The supply's protective earth must reach a motor's aluminium housing from inside a plastic terminal box.

- Housing: a bare flat seat; a threaded hole for this part may be up to 12.5 deep.
- A serrated washer, 0.7 thick and 11 outside, lies on the seat under the part.
- Box: its floor spans 1.3 to 4.3 above the seat, with a 14 window round the part.
- Earth wire: a ring terminal under an M5 x 10 screw with a 1.0 and a 1.6 washer, tightened to 2 N m. It must lie at least 8 above the floor.
- Undoing that screw must never loosen the part.
- Coolant mist and vibration.
- One to a motor, 3,000 a year.

The joint below must be tighter than the one above. The stud is M6, tightened to 6 N m, three times the M5 earth screw's torque.

The body is a 10 mm hexagon, 11.5 over its corners, so it passes the 14 window and takes a socket from above. Its 15 length puts the top 11.4 above the box's floor. The stud is 11 long; with the washer under the shoulder, 10.3 enters the housing.

A 4.7 neck at the shoulder lets the thread run out and the post seat flat. It is the weak section: 6 N m pulls about 5 kN, or 290 MPa over its 17 mm², so the torque must be controlled.

The M5 thread is 9.5 deep, more than the screw can reach through its washers, and over 3 mm of solid steel remains below the drilled hole.

It is turned from free-cutting hexagon bar, which needs no milling, and zinc-plated against rust.

The part in OpenSCAD (millimetres):

```openscad
// Earth post. Its z = 0 is the shoulder, which lies on the serrated washer, 0.7 above the housing's seat; the stud points down.

$fn = 96;
eps = 0.01;

// earth post: M6 at 6 N m, so that its M5 screw at 2 N m can't undo it
POST_M = 6;
POST_PITCH = 1;
POST_STUD = 11;
POST_AF = 10;
POST_L = 15;
EARTH_M = 5;
EARTH_TAPPED = 9.5;
EARTH_DRILLED = 11;

POST_CORNERS = 1.2 * POST_AF;
POST_NECK_D = POST_M - 1.3 * POST_PITCH;
POST_NECK_L = 1.5 * POST_PITCH;
POST_CHAMFER = 0.7;
POST = [
    [0, -POST_STUD],
    [POST_M - 2 * POST_CHAMFER, -POST_STUD],
    [POST_M, -POST_STUD + POST_CHAMFER],
    [POST_M, -POST_NECK_L],
    [POST_NECK_D, -POST_NECK_L],
    [POST_NECK_D, 0],
    [POST_AF - 0.2, 0],
    [POST_CORNERS, 0.6],
    [POST_CORNERS, POST_L - 0.6],
    [POST_AF - 0.2, POST_L],
    [0, POST_L]
];

function tap_drill(d) = lookup(d, [[3, 2.5], [4, 3.3], [5, 4.2], [6, 5], [8, 6.8], [12, 10.8]]);

// Revolves a contour of [diameter, z] points.
module turned(contour) {
    rotate_extrude()
        polygon([for (p = contour) [p[0] / 2, p[1]]]);
}

// A blind hole from z = 0 downward: its finished length, the drilled length and the drill's point.
module stepped_hole(d, depth, core, drilled) {
    turned([
        [0, eps],
        [d, eps],
        [d, -depth],
        [core, -depth],
        [core, -drilled],
        [0, -drilled - core / 2 * tan(20)]
    ]);
}

module tapped_hole(d, tapped, drilled) {
    stepped_hole(d, tapped, tap_drill(d), drilled);
}

module post() {
    difference() {
        intersection() {
            turned(POST);
            linear_extrude(height = 4 * POST_L, center = true)
                circle(r = POST_AF / 2 / cos(30), $fn = 6);
        }
        translate([0, 0, POST_L])
            tapped_hole(EARTH_M, EARTH_TAPPED, EARTH_DRILLED);
    }
}

post();
```
